- Hollow motor shaft of a robot joint; it drives a strain wave reducer.
- Datum: rear face of the front bearing's inner ring. Plus runs toward the brake, all in mm.
- Output seal: 35 lip, near -61.
- Wave generator: bore 46, -57 to -40, must not slip.
- Grease seal: 50 lip, -16 to -9.
- Front bearing: bore 50, -7 to 0. It locates the shaft both ways.
- Magnet ring: bore 57, 12 to 64, bonded.
- Rear bearing: bore 50, 76 to 83.
- Brake hub: bore 38 with two flats 36 apart, 89 to 109. It slides.
- Encoder ring: bore 35.5, 119 to 124, removable.
- A tube of 28.6, which turns slowly with the joint's output, passes through the middle without touching.
- 5.2 N·m peak drive torque, 6 N·m from the brake, 3220 rpm.
- 300 a year.

Eight parts must share one axis round a tube, so this is a stepped hollow shaft, turned in two chuckings from 42CrMo4, nitrided, and ground where bearings, seals and wave generator sit. At 3220 rpm the 50 mm lip rubs at 8.4 m/s, which calls for about 55 HRC, and quenched and tempered 42CrMo4 has only some 30. So the shaft is nitrided to at least 600 HV, some 0.3 mm deep, before its last, light grinding, which takes at most 0.05 mm a side. Nitriding adds about 0.02 mm to a diameter, so the seats and flats that stay unground are cut that much smaller.

The 31.75 mm bore leaves 1.6 mm round the tube. That makes the 35 mm nose only 1.6 mm thick, but no torque passes there. At the brake's flats the wall is 2.1 mm, and 6 N·m gives about 2 MPa of shear.

The bearing seats are 50.01 mm for a light press, and the wave generator's is 46.03 mm. A 53.5 mm shoulder stops the front bearing on one side and a snap ring in a 49 mm groove on the other. The magnet seat is 56.92 mm, which leaves a bond line, and ends at a 60 mm collar. Brake and encoder seats are 0.06 mm under their bores, so both parts slide off for service. Two milled flats, 35.94 mm across, drive the brake. The rear bearing's seat ends at 88, and the 37.94 mm seat and its flats begin there. That leaves the brake's hub 1 mm to shift that way when the brake closes; a bearing seat that ran on to 89 would touch the hub, which can cost holding torque.

CAD program (build123d, mm):

```python
"""Large rotor shaft. The brief's datum lies at z = -78; +z runs toward the brake."""

import math
from functools import cache
from types import SimpleNamespace as Sizes
from build123d import *

BIG_KIT = Sizes(name="Large", tube=28.575, tube_wall=1.6, tube_fit=28, shaft_bore=31.75, hub_seat=38, brake=104, brake_h=30, brake_nm=6, brake_g=950,
                pcd=92, screw=4, brake_screw=30, top_screw=10, ring=58, low_spacer=20, high_spacer=20, board=124, board_bore=36, retainer=3.04,
                nose=35, nose_seal=45, encoder_hub=35, drum=48, leaf_r=33, leaf=1.5, core=4.2, pole_pitch=11, lead=5, window=20, plug_r=50, plug_h=13, dowel=5, dowel_l=20)
SMALL_KIT = Sizes(name="Small", tube=14.287, tube_wall=1.2, tube_fit=14, shaft_bore=15.875, hub_seat=22, brake=60, brake_h=16, brake_nm=1.2, brake_g=190,
                  pcd=52, screw=3, brake_screw=16, top_screw=8, ring=33, low_spacer=10, high_spacer=12, board=72, board_bore=18, retainer=2.28,
                  nose=20, nose_seal=28, encoder_hub=17, drum=26, leaf_r=18, leaf=1, core=2.1, pole_pitch=5, lead=3.5, window=11, plug_r=28, plug_h=10, dowel=3, dowel_l=12)
BEARING_W = 7
SPRING_GAP = 0.8
BOARD_T = 1.6
READER_T = 2
RING_H = 5
GLUE = 0.08
PRESS = 0.03
BEARING_FIT = 0.02
HUB_PLAY, HUB_FLAT = 0.06, 1                             # play of a hub that slips on; depth of the two flats that drive the brake
NOSE_L = 3.5
TUBE_SEAT = 1.5
HEAT_PLATE_T = 7.94
GAP_PAD_T = 2.4


def joint_size(**sizes):
    """A joint's sizes, with the levels that follow from them."""
    j = Sizes(**sizes)
    j.neck = j.barrel - 2                              # branch, and the band of the output flange
    j.gear_face = j.end + j.gear_ring + j.gear_sunk    # the flexspline's flange
    j.spline_face = j.gear_face - j.gear_h
    j.shoulder = j.gear_face + j.plate
    j.dowel_tip = j.gear_face - j.hat + 0.5
    j.dowel_hole = j.dowel_tip + j.kit.dowel_l + 1 - j.shoulder
    j.stack_low = j.shoulder + 4 + j.winding
    j.stack_top = j.stack_low + j.stack
    j.web = j.stack_top + j.winding + 4
    j.pad = j.web + BEARING_W + SPRING_GAP + j.web_lip  # the brake's seat
    j.sleeve = j.stator + 2 * j.wall + 2
    j.brake_top = j.pad + j.kit.brake_h
    j.board_z = j.brake_top + READER_T + j.kit.low_spacer
    j.reader_z = j.board_z + BOARD_T + j.kit.high_spacer
    j.retainer_z = j.reader_z + READER_T
    j.ledge = j.board_z - GAP_PAD_T - HEAT_PLATE_T
    j.tube_low = j.spline_face - j.flange_web + TUBE_SEAT
    j.tube_top = j.retainer_z + j.kit.retainer + 3
    return j


LARGE = joint_size(name="Large", kit=BIG_KIT, barrel=184, back=132, top=147, seam=82, step=-65, end=-120, band_end=-143, branch=132, wall=7,
                   cap_wall=3, cap_round=12, cap_screw=4, cap_len=16, fins=9, fin=2.2, spigot=166, spigot_h=22, radial=6, radial_len=20, radials=16, radial_at=9.5, cord=2,
                   # inside
                   gear_size=40, ratio=160, gear=170, gear_ring=33, gear_sunk=1, gear_h=51, gear_pcd=158, spline=144, spline_pcd=122, cup=100, hat=5,
                   gear_screw=6, gear_screws=12, gear_len=50, spline_screws=16, spline_len=30, gear_g=5100, plate=8, flange_web=20,
                   stator=115, stator_bore=72, stack=50, winding=9, magnet_seat=57, motor_g=2200, watts=1750, web_lip=4.2, branch_bore=161, bore_start=23, cap_blend=1,
                   journal=50, bearing=65, bearing_name="6810", snap_ring=(49, 2.3, 1.5), waves=7, cam_seat=46, bundle=12, rated=586, peak=841, speed=120)
MEDIUM = joint_size(name="Medium", kit=BIG_KIT, barrel=160, back=116, top=130, seam=72, step=-58, end=-105, band_end=-123, branch=112, wall=6,
                    cap_wall=3, cap_round=10, cap_screw=4, cap_len=16, fins=0, spigot=144, spigot_h=20, radial=5, radial_len=16, radials=16, radial_at=8.5, cord=2,
                    # inside
                    gear_size=32, ratio=160, gear=142, gear_ring=28, gear_sunk=1, gear_h=43, gear_pcd=132, spline=122, spline_pcd=100, cup=80, hat=4,
                    gear_screw=5, gear_screws=12, gear_len=45, spline_screws=16, spline_len=25, gear_g=3000, plate=7, flange_web=17,
                    stator=94, stator_bore=60, stack=36, winding=8, magnet_seat=47, motor_g=1150, watts=950, web_lip=4.2, branch_bore=134, bore_start=40, cap_blend=1,
                    journal=40, bearing=52, bearing_name="6808", snap_ring=(39, 2.3, 1.5), waves=6, cam_seat=38, bundle=7.6, rated=281, peak=484, speed=120)
SMALL = joint_size(name="Small", kit=SMALL_KIT, barrel=98, back=67, top=83, seam=43, step=-46, end=-54, band_end=-74, branch=64, wall=4.5,
                   cap_wall=2.5, cap_round=5, cap_screw=3, cap_len=12, fins=9, fin=1.4, spigot=86, spigot_h=13, radial=4, radial_len=10, radials=12, radial_at=6, cord=1.5,
                   # inside
                   gear_size=20, ratio=120, gear=90, gear_ring=19, gear_sunk=0, gear_h=29, gear_pcd=84, spline=70, spline_pcd=62, cup=50, hat=3,
                   gear_screw=3, gear_screws=12, gear_len=30, spline_screws=16, spline_len=20, gear_g=810, plate=5, flange_web=13,
                   stator=68, stator_bore=42, stack=15, winding=5, magnet_seat=32, motor_g=270, watts=300, web_lip=2.2, branch_bore=76, bore_start=24.5, cap_blend=0.7,
                   journal=25, bearing=37, bearing_name="6805", snap_ring=(24.5, 1.5, 1.2), waves=4, cam_seat=22, bundle=7.6, rated=64, peak=113, speed=180)
UP = (Align.CENTER, Align.CENTER, Align.MIN)


def cornered(points):
    """Each corner (x, y, size) as (start, middle or None, end): rounded if size > 0, chamfered if size < 0."""
    out = []
    for k, point in enumerate(points):
        here, size = Vector(point[:2]), point[2] if len(point) > 2 else 0
        back, on = ((Vector(p[:2]) - here).normalized() for p in (points[k - 1], points[(k + 1) % len(points)]))
        half = math.radians(back.get_angle(on)) / 2
        reach = size / math.tan(half) if size > 0 else -size
        middle = here + (back + on).normalized() * (size / math.sin(half) - size) if size > 0 else None
        out.append((here + back * reach, middle, here + on * reach))
    return out


def outline(points, plane=Plane.XY):
    """The face inside a list of corners."""
    corners, edges = cornered(points), []
    for (start, middle, end), (following, _, _) in zip(corners, corners[1:] + corners[:1]):
        if (end - start).length > 1e-6:
            edges.append(Edge.make_line(start, end) if middle is None else Edge.make_three_point_arc(start, middle, end))
        if (following - end).length > 1e-6:
            edges.append(Edge.make_line(end, following))
    face = Face(Wire(edges))
    return plane * (face if face.normal_at().Z > 0 else -face)


def turned(profile, mode=Mode.ADD):
    """Revolves corners (radius, z) about the z axis."""
    revolve(outline(profile, Plane.XZ), Axis.Z, mode=mode)


def ring(bore, outside, low, high, chamfer=0.0):
    return [(bore / 2, low, -chamfer), (outside / 2, low, -chamfer), (outside / 2, high, -chamfer), (bore / 2, high, -chamfer)]


JOINT_SIZES = {j.name: j for j in (LARGE, MEDIUM, SMALL)}


def cam_zs(j):
    """Where the wave generator lies."""
    return j.spline_face + 2, j.gear_face - j.gear_ring + 1


def shaft_steps(j):
    """(diameter, from, to, ground) along the rotor shaft, from the output end."""
    abutment, cam = j.journal + 3.5, cam_zs(j)
    levels = [j.spline_face - NOSE_L, cam[0], cam[1], j.shoulder, j.shoulder + 2, j.stack_top + 1, j.stack_top + 4, j.web, j.pad, j.brake_top + 1, j.brake_top + 1 + RING_H]
    seats = [(j.kit.nose, True), (j.cam_seat + PRESS, True), (j.journal + BEARING_FIT / 2, True), (abutment, False), (j.magnet_seat - GLUE, False), (j.magnet_seat + 3, False),
             (abutment, False), (j.journal + BEARING_FIT / 2, True), (j.kit.hub_seat - HUB_PLAY, False), (j.kit.hub_seat - 2.5 - HUB_PLAY, False)]
    return [(d, low, high, ground) for (d, ground), low, high in zip(seats, levels, levels[1:])]


def snap_groove(j):
    """Root diameter, from and to: the snap ring in it holds the front bearing against the shaft's shoulder."""
    root, _, thickness = j.snap_ring
    return root, j.shoulder - BEARING_W - thickness - 0.1, j.shoulder - BEARING_W


def hub_flats(kit):
    """Across the flats in the brake's hub."""
    return kit.hub_seat - 2 * HUB_FLAT


def shaft_profile(j, grinding=0.0):
    steps, points = [(d + 2 * grinding * ground, low, high, 0.3 + grinding * ground) for d, low, high, ground in shaft_steps(j)], []
    for k, (d, low, high, edge) in enumerate(steps):
        before, after = steps[k - 1][0] if k else 0, steps[k + 1][0] if k + 1 < len(steps) else 0
        points += [(d / 2, low, -edge * (d > before + 2)), (d / 2, high, -edge * (d > after + 2))]
    return points + [(j.kit.shaft_bore / 2, steps[-1][2]), (j.kit.shaft_bore / 2, steps[0][1])]


@cache
def make_rotor_shaft(name):
    """Nitrided before its last grinding, for the seals' lips."""
    j = JOINT_SIZES[name]
    root, low, high = snap_groove(j)
    with BuildPart() as shaft:
        turned(shaft_profile(j))
        turned(ring(root, j.bearing, low, high), Mode.SUBTRACT)
        with Locations((0, 0, j.pad)), GridLocations(hub_flats(j.kit) - HUB_PLAY + 2 * HUB_FLAT, 0, 2, 1):   # the brake's hub starts 1 further on, and has room to shift
            Box(2 * HUB_FLAT, j.kit.hub_seat, j.kit.brake_h + 2, align=UP, mode=Mode.SUBTRACT)
    return shaft.part


result = make_rotor_shaft('Large')
```
